- Upright at the rear of a raised cab that ties seat frame, side beam and armrest together on one side.
- Datum: the centre of the seat frame's 40 mm square cross beam, which butts on the inboard face.
- M10 bolts cross at 0 and 85 mm up, each in a 16 mm sleeve. M8 bolts for the armrest cross at 240 and 360 mm, in 14 mm sleeves.
- A 12 mm steel plate is welded to the outboard face from 37 to 125 mm. The armrest's plate covers that face from 213 to 395 mm.
- Armrest load: 400 N down, 370 mm ahead and up to 91 mm inboard of the post's axis. The cross beam can pull up with 1.6 kN.
- Outdoors, light rain.
- 40 a year.

The armrest sets the load: 400 × 0.37 = 148 N m forward and 400 × 0.091 = 36 N m inboard, in the post above the welded plate. A 40 × 40 × 2 tube has a section modulus of about 3,470 mm³, so that is 43 and 10 MPa, at most 53 MPa where they add up at a corner. Below the plate, the beam's 1.6 kN upward pull gives about 5 MPa of compression. It acts on the inboard face, 20 mm off the tube's axis, and so adds 32 N m or 9 MPa of bending: about 15 MPa in all. S235 is ample, and it welds to the steel plate.

The 40 mm width matches the cross beam, which butts squarely on the flat face. The tube runs from 20 mm below the datum, flush with the beam's underside, to 395 mm, level with the top of the armrest's plate.

Bolts would pinch a 2 mm wall, so the holes are drilled 0.2 mm over the sleeves' diameters, 16.2 and 14.2 mm, and the sleeves are welded in. The tube is sawn, drilled in a jig, and powder coated after welding.

CAD program (build123d, mm):

```python
"""Post."""

import math
from typing import NamedTuple
from build123d import *

def sin(degrees):
    return math.sin(math.radians(degrees))


def cos(degrees):
    return math.cos(math.radians(degrees))


class Section(NamedTuple):
    """Stock tube or bar: no wall is solid, no h is round."""
    w: float
    h: float = 0
    wall: float = 0
    r: float = 0


class Cut(NamedTuple):
    """A sawn length of stock along an axis, with a mitre at either end."""
    section: Section
    axis: str
    start: float
    end: float
    mitres: tuple = (0, 0)


class Drilled(NamedTuple):
    """A hole from a point; with a thread length, d is the thread's size; with a bolt, it takes that bolt's crush sleeve."""
    at: tuple
    way: tuple
    d: float
    depth: float
    thread: float = 0
    reamed: bool = False
    bolt: int = 0


RIGHT = (0, -1, 0)
STANDING = (Align.CENTER, Align.CENTER, Align.MIN)
PITCH = {3: 0.5, 4: 0.7, 5: 0.8, 6: 1, 8: 1.25, 10: 1.5, 12: 1.75, 16: 1.5, 18: 1.5, 35: 1}
CLEAR = {3: 3.4, 4: 4.5, 5: 5.5, 6: 6.6, 8: 9, 10: 11, 12: 13}
SLEEVE_WALL = 2.5  # of the sleeves that keep bolts from crushing tubes


def bolt_sleeve(bolt, length):
    return Cut(Section(CLEAR[bolt] + 2 * SLEEVE_WALL, 0, SLEEVE_WALL), "Z", -length, 0)


def bolt_hole(at, way, bolt, length):
    return Drilled(at, way, bolt_sleeve(bolt, length).section.w + 0.2, length, bolt=bolt)


FRAME = 40  # side of the steel frame tube
HALF = FRAME / 2
FRAME_TUBE = Section(FRAME, FRAME, 2, 4)
CORE_Z = 1995
POST_TOP = 2390
SILL_Z = 2080
POST = Cut(FRAME_TUBE, "Z", -HALF, POST_TOP - CORE_Z)
ARMREST_BOLTS = (2235, 2355)
HANGER_HOLES = [bolt_hole((0, HALF, z - CORE_Z), RIGHT, 10, FRAME) for z in (CORE_Z, SILL_Z)]
POST_HOLES = HANGER_HOLES + [bolt_hole((0, HALF, z - CORE_Z), RIGHT, 8, FRAME) for z in ARMREST_BOLTS]
SAW_PLANES = {"X": Plane.YZ, "Y": Plane.ZX, "Z": Plane.XY}


def profile(section):
    with BuildSketch() as sketch:
        for inset, mode in ((0, Mode.ADD), (section.wall, Mode.SUBTRACT))[:2 if section.wall else 1]:
            if not section.h:
                Circle(section.w / 2 - inset, mode=mode)
            elif section.r > inset:
                RectangleRounded(section.w - 2 * inset, section.h - 2 * inset, section.r - inset, mode=mode)
            else:
                Rectangle(section.w - 2 * inset, section.h - 2 * inset, mode=mode)
    return sketch.sketch


def saw(cut):
    """Adds a sawn length of stock to the part in hand."""
    plane, spare = SAW_PLANES[cut.axis], cut.section.w * any(cut.mitres)
    extrude(plane.offset(cut.start - spare) * profile(cut.section), cut.end - cut.start + 2 * spare, dir=plane.z_dir)
    if spare:
        for at, mitre, keep in zip((cut.start, cut.end), cut.mitres, (Keep.TOP, Keep.BOTTOM)):
            split(bisect_by=Plane(plane.z_dir * at, z_dir=plane.z_dir * cos(mitre) - plane.x_dir * sin(mitre)), keep=keep)


def drill(holes):
    """Drills the part in hand; threads are plain, at their major diameter."""
    for hole in holes:
        with Locations(Plane(hole.at, z_dir=hole.way)):
            if hole.thread:
                Cylinder(hole.d / 2, hole.thread, align=STANDING, mode=Mode.SUBTRACT)
            if hole.depth > hole.thread:
                Cylinder(core(hole) / 2, hole.depth, align=STANDING, mode=Mode.SUBTRACT)


def core(hole):
    """The drill for a hole."""
    return round(hole.d - PITCH[hole.d] + 0.01, 1) if hole.thread else hole.d


cut = POST
holes = POST_HOLES

with BuildPart() as piece:
    saw(cut)
    drill(holes)

result = piece.part
```
